Wanted: a toy quadcopter's glossy top housing, covering an X-shaped board 20.2 mm across its waist, with hollow flanks of 15 mm radius and arm ends of 4.6 mm radius. From the board's top and centre, four 6 mm motors on the diagonals at 23 mm end at 4.2 mm and pull up with 20 N; round each, a guard of 7.06 mm bore rests at 3.9 mm, with two side barbs 1.3 mm wide and 0.2 mm deep just above that level and a 1.1 mm key facing the centre, and must come off by fingernail. Screws of 1.2 mm enter 2.6 mm from below at 15.3 mm, the lower housing's spring bars pass 4.7 mm outward of each motor axis with undersides at 1.4 mm, over openings 4.2 mm wide, an aerial needs 3.8 mm at the centre, and a switch 6.7 mm wide, 2.6 mm long and 1.4 mm high stands with its outer face 9 mm behind the centre, whose lever, 1.3 × 0.8 mm, travelling 1.5 mm, leaves the tail at 0.7 mm; 100,000 a year.

Gloss and stiff motor seats point to ABS, injection moulded in a polished cavity with 1 mm general walls. The dome rises 5.3 mm at the centre, leaving 4.3 mm inside for the aerial.

Each motor seats under a cap with a 4.1 mm hole for the shaft. The guard fits on a 7.1 mm spigot, which leaves only 0.45 mm of wall round the 6.2 mm motor bore. Less the two barb windows, that ring has about 7.8 mm², so the 20 N pull gives 2.6 MPa. A blade of the core forms these windows from inside, which avoids slides. The key slot opens upward, and a notch 2.4 mm wide admits a nail under the guard.

Catches reach 5.1 mm from each motor axis, 0.4 mm under the spring bars, with a ramp below to spread them. Screw bosses are 2.8 mm across with 0.95 mm pilots, 2.9 mm deep. The lever sweeps 2.8 mm, so its window in the tail hood is 3.3 mm wide.

The part in CadQuery (millimetres):

```python
"""Upper shell. X points to the nose and Y to the left, from the board's centre.

z is from the floor on which the craft stands; the board's top is at DECK, 11.1 mm up, above the belly and the cell.
"""

import cadquery as cq
from math import cos, hypot, radians, sin, sqrt, tan

ARM = 23  # centre to each rotor
WAIST = 10.1  # centre to each hollow flank
FLANK_R = 15
FLANK_CENTRE = WAIST + FLANK_R
POD_R = 4.6
DRAFT = 1.5
SHUT_OFF = 2.2  # where steel shuts on steel
PART_ROOM = 0.35  # round the switch
CELL = (16, 20, 7.5)  # over all
SWELL = 0.7  # free over the taped pouch
TAPE_T = 0.1
GROUND_GAP = 0.5  # under the belly
BELLY_FLOOR = 0.9
UNDER_PARTS_H = 0.6  # tallest part on the board over the cell
CELL_Z = GROUND_GAP + BELLY_FLOOR
BOARD_Z = CELL_Z + CELL[2] + TAPE_T + SWELL + UNDER_PARTS_H
BOARD_T = 0.8
DECK = BOARD_Z + BOARD_T
CAP_SHOULDER_Z = DECK + 3.9
SCREW_AT = 15.3  # along each arm
MOTOR_TOP = CAP_SHOULDER_Z + 0.3  # the can seats in its cap
CAN_EDGE_R = 0.6
UPPER_WALL = 1
CROWN_H = 5.3  # over the deck, at the centre
NECK_H = 3.2  # over the deck, where an arm meets its pod
BAND_H = 1.3  # upright part of the side wall
SHOULDER_W = (6, 2.5)  # blend from side wall to crown: at the waist, at the neck
BLEND_R = 0.4  # where caps and hood meet the dome
CAP_SHOULDER_R = 4.4
CAP_EDGE_R = 0.25
SPIGOT_D = 7.1
SPIGOT_TOP = CAP_SHOULDER_Z + 1.5
CAP_HOLE_D = 4.1
CAP_BORE_D = 6.2
CAP_ROOM_Z = MOTOR_TOP - 1.8
KEY_W = 1.2
KEY_H = 0.7
KEY_FROM = 2.8
BARB_WINDOW = (1.8, 0.85)  # in each side of a spigot: width, height
NAIL_NOTCH = (2.4, 0.5)  # under the collar's outer edge, to prise a guard off: width, depth
CATCH_R = 5.1
CATCH_W = 3.3
CATCH_H = 1.2
CATCH_RAMP = (0.4, 0.6)  # lead-in under the catch: depth, height
HOOD_W = 5.8
HOOD_H = 3
HOOD_END = 10.7
HOOD_EDGE_R = 0.9
HOOD_END_R = 0.4
LEVER_WINDOW = (3.3, 1.4)
BOSS_D = 2.8
PILOT_D = 0.95
PILOT_DEPTH = 2.9
SWITCH_X = -9  # its front face
SWITCH = (2.6, 6.7, 1.4)
BASE = (True, True, False)


def lean(height, angle=DRAFT):
    return height * tan(radians(angle))


def on_arms(part, at=ARM):
    """A part on each arm, with its X pointing outward."""
    return cq.Workplane().polarArray(at, 45, 360, 4).eachpoint(lambda loc: part.val().moved(loc)).combine()


def turned(points, rounds=()):
    """A solid of revolution about Z through (r, z) points; rounds: (index of a corner, radius)."""
    profile = cq.Sketch().polygon([*points, points[0]])
    for corner, radius in rounds:
        profile = profile.vertices(cq.NearestToPointSelector((*points[corner], 0))).fillet(radius).reset()
    return cq.Workplane("XZ").placeSketch(profile).revolve(360, (0, 0, 0), (0, 1, 0))


def crown_height(x, y, flank_angle):
    """The upper skin over the deck: a shallow crown, blended into the side wall by an elliptic shoulder."""
    crown = CROWN_H - (CROWN_H - NECK_H) * (x * x + y * y) / (ARM - POD_R) ** 2
    width = SHOULDER_W[1] + (SHOULDER_W[0] - SHOULDER_W[1]) * cos(radians(2 * flank_angle)) ** 2
    inside = min(max(hypot(x - FLANK_CENTRE, y) - FLANK_R - lean(BAND_H), 0) / width, 1)
    return BAND_H + (crown - BAND_H) * sqrt(1 - (1 - inside) ** 2)


def skin_section(angle, wall):
    """A spline from the rim up to the arm's ridge, square to the flank, through points at even steps; with a wall, that of the inner face."""
    way = cq.Vector(-cos(radians(angle)), sin(radians(angle)), 0)
    rim = cq.Vector(FLANK_CENTRE, 0, DECK) + way * FLANK_R
    reach = FLANK_CENTRE / (way.y - way.x) - FLANK_R
    depths = [lean(BAND_H) + (reach - lean(BAND_H)) * (k / 120) ** 2 for k in range(121)]
    line = [(0, 0), *((d, crown_height(*(rim + way * d).toTuple()[:2], angle)) for d in depths)]
    if wall:
        normals = [cq.Vector(b[1] - a[1], a[0] - b[0], 0).normalized() for a, b in zip(line, line[1:])]
        inner = [(d + wall * n.x, z + wall * n.y) for (d, z), n in zip(line[1:-1], normals[1:])]
        line = [(wall, 0), *(p for p in inner if p[0] < reach - 0.01), (reach, line[-1][1] - wall)]
    fine = [rim + way * d + cq.Vector(0, 0, z) for d, z in line]
    run = [0.0]
    for a, b in zip(fine, fine[1:]):
        run.append(run[-1] + (b - a).Length)
    points = [fine[0]]
    for k in range(1, 10):
        s = run[-1] * k / 10
        i = max(j for j, length in enumerate(run) if length <= s)
        points.append(fine[i] + (fine[i + 1] - fine[i]) * ((s - run[i]) / (run[i + 1] - run[i])))
    points.append(fine[-1])
    ends = [(b - a).normalized() * (run[-1] / 10) for a, b in (fine[:2], (fine[-4], fine[-1]))]
    return cq.Edge.makeSpline(points, tangents=ends, parameters=[float(k) for k in range(11)], scale=False)


def dome(wall=0.0):
    """The X-shaped upper body: half a flank is lofted from the waist into the pod, then mirrored and patterned."""
    sections = [skin_section(angle, wall) for angle in range(0, 55, 6)]
    loft = cq.Solid.makeLoft([cq.Wire.assembleEdges([s]) for s in sections])
    half = next(f for f in loft.Faces() if f.geomType() == "BSPLINE")
    a, b = sections[-1].startPoint(), sections[-1].endPoint()
    foot = cq.Vector(b.x, b.y, DECK)
    end = cq.Face.makeFromWires(
        cq.Wire.assembleEdges([sections[-1], cq.Edge.makeLine(b, foot), cq.Edge.makeLine(foot, a)])
    )
    flank = [half, end, half.mirror("XZ"), end.mirror("XZ")]
    faces = [f.rotate((0, 0, 0), (0, 0, 1), turn) for turn in range(0, 360, 90) for f in flank]
    rim = [e for f in faces for e in f.Edges() if e.BoundingBox().zmax < DECK + 0.001]
    floor = cq.Face.makeFromWires(cq.Wire.assembleEdges(rim))
    return cq.Workplane(obj=cq.Solid.makeSolid(cq.Shell.makeShell([*faces, floor])).fix())


def blend(body, part):
    """Join a part to the body and round the seam between them, over the deck."""

    def on_seam(edge):
        middle = cq.Vertex.makeVertex(*edge.positionAt(0.5).toTuple())
        return edge.BoundingBox().zmax > DECK + 0.01 and all(s.val().distance(middle) < 0.01 for s in (body, part))

    return body.union(part).edges().filter(on_seam).fillet(BLEND_R)


def hood(inset=0.0):
    """The cover over the switch lever at the tail."""
    half, high = HOOD_W / 2 - inset, HOOD_H - inset
    cover = (
        cq.Workplane("YZ", origin=(-HOOD_END + inset, 0, DECK))
        .polyline([(-half, 0), (half, 0), (half - lean(high), high), (lean(high) - half, high)])
        .close()
        .extrude(4)
        .edges("|X and >Z")
        .fillet(max(HOOD_EDGE_R - inset, 0.3))
    )
    front = (
        cq.Workplane("XZ", origin=(-HOOD_END + inset + 0.01, 0, DECK))
        .polyline([(-lean(1), -1), (lean(high + 1), high + 1), (-1, high + 1), (-1, -1)])
        .close()
        .extrude(HOOD_W, both=True)
    )
    cover = cover.cut(front)
    if not inset:
        cover = cover.faces("<X").edges("not <Z").fillet(HOOD_END_R)
    return cover


def upper_outside():
    cap = turned([(0, DECK), (POD_R, DECK), (CAP_SHOULDER_R, CAP_SHOULDER_Z), (SPIGOT_D / 2, CAP_SHOULDER_Z), (SPIGOT_D / 2, SPIGOT_TOP - 0.3),
                  (SPIGOT_D / 2 - 0.2, SPIGOT_TOP), (0, SPIGOT_TOP)], [(2, CAP_EDGE_R)])
    catch = turned([(0, DECK), (CATCH_R - CATCH_RAMP[0], DECK), (CATCH_R, DECK + CATCH_RAMP[1]), (CATCH_R - lean(CATCH_H - CATCH_RAMP[1]), DECK + CATCH_H), (0, DECK + CATCH_H)])
    # key slot for the guard
    key = cq.Workplane(origin=(-KEY_FROM - 1, 0, SPIGOT_TOP - KEY_H)).box(2, KEY_W, KEY_H, centered=BASE)
    notch = cq.Workplane(origin=(SPIGOT_D / 2 + 0.1, 0, CAP_SHOULDER_Z - NAIL_NOTCH[1])).box(
        2, *NAIL_NOTCH, centered=(False, True, False)
    )
    pod = (
        catch.intersect(cq.Workplane(origin=(POD_R, 0, DECK)).box(POD_R, CATCH_W, CATCH_H, centered=BASE))
        .union(cap)
        .cut(key)
        .cut(notch)
    )
    return blend(blend(dome(), hood()), on_arms(pod))


def blade(z, height, angle, spread=0.0):
    """A tapered length of the blade that forms the windows of a spigot; spread: added all round at its foot."""
    foot = cq.Workplane(origin=(0, 0, z))
    across = foot.circle(SPIGOT_D / 2 + 0.06 + spread).extrude(height, taper=angle)
    return across.intersect(foot.rect(BARB_WINDOW[0] + 2 * spread, 2 * SPIGOT_D).extrude(height, taper=angle))


def upper_room():
    """All that the core forms under the upper shell."""
    wide, bore, seat = POD_R - UPPER_WALL, CAP_BORE_D / 2, MOTOR_TOP
    socket = turned([(0, DECK), (wide, DECK), (wide - lean(CAP_ROOM_Z - DECK, 3), CAP_ROOM_Z), (bore, CAP_ROOM_Z + 0.5), (bore - 0.015, seat), (CAP_HOLE_D / 2 + lean(SPIGOT_TOP - seat), seat),
                     (CAP_HOLE_D / 2, SPIGOT_TOP), (0, SPIGOT_TOP)], [(4, CAN_EDGE_R - 0.05)])
    deck = cq.Workplane(origin=(0, 0, DECK))
    boss = deck.circle(BOSS_D / 2).extrude(CROWN_H, taper=-1)
    boss = boss.union(deck.rect(UPPER_WALL, 8).extrude(CROWN_H, taper=-1))
    # a blade of the core runs up inside the cap and out through both sides of the spigot
    rise = CAP_SHOULDER_Z - DECK
    windows = (
        blade(CAP_SHOULDER_Z, BARB_WINDOW[1], 3)
        .union(blade(DECK, rise, 0.6, lean(rise, 0.6)))
        .cut(cq.Workplane(origin=(0, 0, seat - CAN_EDGE_R)).circle(bore - 0.2).extrude(2))
    )
    pilot = turned([(0, DECK), (PILOT_D / 2 + 0.15, DECK), (PILOT_D / 2, DECK + 0.2), (PILOT_D / 2, DECK + PILOT_DEPTH), (0, DECK + PILOT_DEPTH)])
    # room round the switch
    switch = (
        cq.Workplane(origin=(SWITCH_X + SWITCH[0] / 2, 0, DECK))
        .rect(SWITCH[0] + 2 * PART_ROOM, SWITCH[1] + 2 * PART_ROOM)
        .extrude(SWITCH[2] + PART_ROOM, taper=1)
    )
    # window for the switch lever
    lever = (
        cq.Workplane(origin=(-HOOD_END + 0.7, 0, DECK))
        .rect(2, LEVER_WINDOW[0])
        .extrude(LEVER_WINDOW[1], taper=SHUT_OFF)
    )
    return (
        dome(UPPER_WALL)
        .union(hood(UPPER_WALL))
        .union(switch)
        .union(on_arms(socket))
        .union(on_arms(windows))
        .cut(on_arms(boss, SCREW_AT))
        .union(on_arms(pilot, SCREW_AT))
        .union(lever)
    )


result = upper_outside().cut(upper_room())
```
